Inside a MIG torch, a brass body at welding voltage must be held without touching the metal shell or the hand grip. The datum is a shoulder inside the shell; all distances run back from it toward the hose.

The brass body is 18 mm across and knurled, with a collar 20 mm across between 2 and 6 mm. Its tail must stay bare from 66 mm on, for a spanner. The shell's bore is 24.5 mm as far as 22 mm, then an M26 x 1.5 thread to 54 mm. The grip follows with the same thread as far as 69 mm. The hose may pull backward on the body with 200 N, and a spanner twists it when the hose is fitted. The body gets hot in service. 1,200 a year.

Heat rules out ordinary plastics, which creep under a thread, so I take phenolic laminate and turn a sleeve 66 mm long from rod.

One M26 x 1.5 thread on the outside does two jobs: its front part screws into the shell, and the last 12 mm stand out and carry the grip. The sleeve seats on the shell's shoulder, and thread locker in the shell's thread keeps it there when the grip is unscrewed. About 3 mm of laminate separate the brass from the metal round it.

The hose's pull goes from the body's collar to a ledge in the sleeve: 200 N on 60 mm² is 3.3 MPa. The recess round the collar runs 2 mm past it, so the live face lies behind a rim. There the wall is 1.75 mm, the thinnest spot, but it carries no pull. The bore is 0.03 mm under the body's 18 mm for a press fit, in which the body's knurl bites and resists the spanner.

The model, in build123d:

```python
"""Body insulator. Z runs away from the hose; the shell's shoulder, the brief's datum, lies at z = 16."""

from build123d import *

PITCH = {2: 0.4, 2.5: 0.45, 3: 0.5, 4: 0.7, 5: 0.8, 6: 1, 8: 1.25, 10: 1.5}
LEAD = 0.5
TIGHT = 0.01  # a side; the bore's press fit takes one and a half times this
INSULATOR = 12
INSULATOR_FROM = -50
TORCH_BODY = 9
TORCH_BODY_TO = 14
GRIP_THREAD = 26
GRIP_THREAD_TO = -8
BODY_COLLAR = (10, 4)
DOWN = (Align.CENTER, Align.CENTER, Align.MAX)


def outline(corners):
    """A closed outline; a third number rounds that corner."""
    with BuildSketch() as sketch:
        Polygon(*[corner[:2] for corner in corners], align=None)
        for a, b, *radius in corners:
            if radius:
                fillet(sketch.vertices().sort_by_distance((a, b, 0))[0], radius[0])
    return sketch.sketch


def spin(profile, frame=Pos(), mode=Mode.ADD, arc=360):
    """Revolves a profile of (radius, z) about the frame's Z."""
    revolve(frame * (Plane.XZ * outline(profile)), frame.z_axis, arc, mode=mode)


def drill(*sets):
    for holes in sets:
        pitch = holes.pitch or PITCH.get(holes.d)
        if holes.sink:
            with Locations(*[place * Pos(0, 0, 1) for place in holes.places]):
                Cone(0.5, holes.sink / 2 + 1, holes.sink / 2 + 0.5, align=DOWN, mode=Mode.SUBTRACT)
        with Locations(*holes.places):
            Cylinder(holes.d / 2, holes.depth, align=DOWN, mode=Mode.SUBTRACT)
            if holes.kind == "tap" and not holes.through:
                Cylinder(round(holes.d - pitch + 0.01, 1) / 2, holes.depth + 2 * pitch, align=DOWN, mode=Mode.SUBTRACT)


def turned(profile, *holes):
    with BuildPart() as piece:
        spin(profile)
        drill(*holes)
    return piece.part


def body_insulator_profile():
    """Heat-proof laminate carries the live body; the grip doesn't touch it."""
    thread, bore, recess, ledge, end = GRIP_THREAD / 2, TORCH_BODY - 1.5 * TIGHT, BODY_COLLAR[0] + 0.25, TORCH_BODY_TO - BODY_COLLAR[1], TORCH_BODY_TO + 2
    return [(bore, INSULATOR_FROM), (INSULATOR, INSULATOR_FROM), (thread, INSULATOR_FROM + 1), (thread, GRIP_THREAD_TO - 1), (INSULATOR, GRIP_THREAD_TO),
            (INSULATOR, end - 1), (INSULATOR - LEAD, end), (recess, end), (recess, ledge), (bore, ledge)]


result = turned(body_insulator_profile())
```
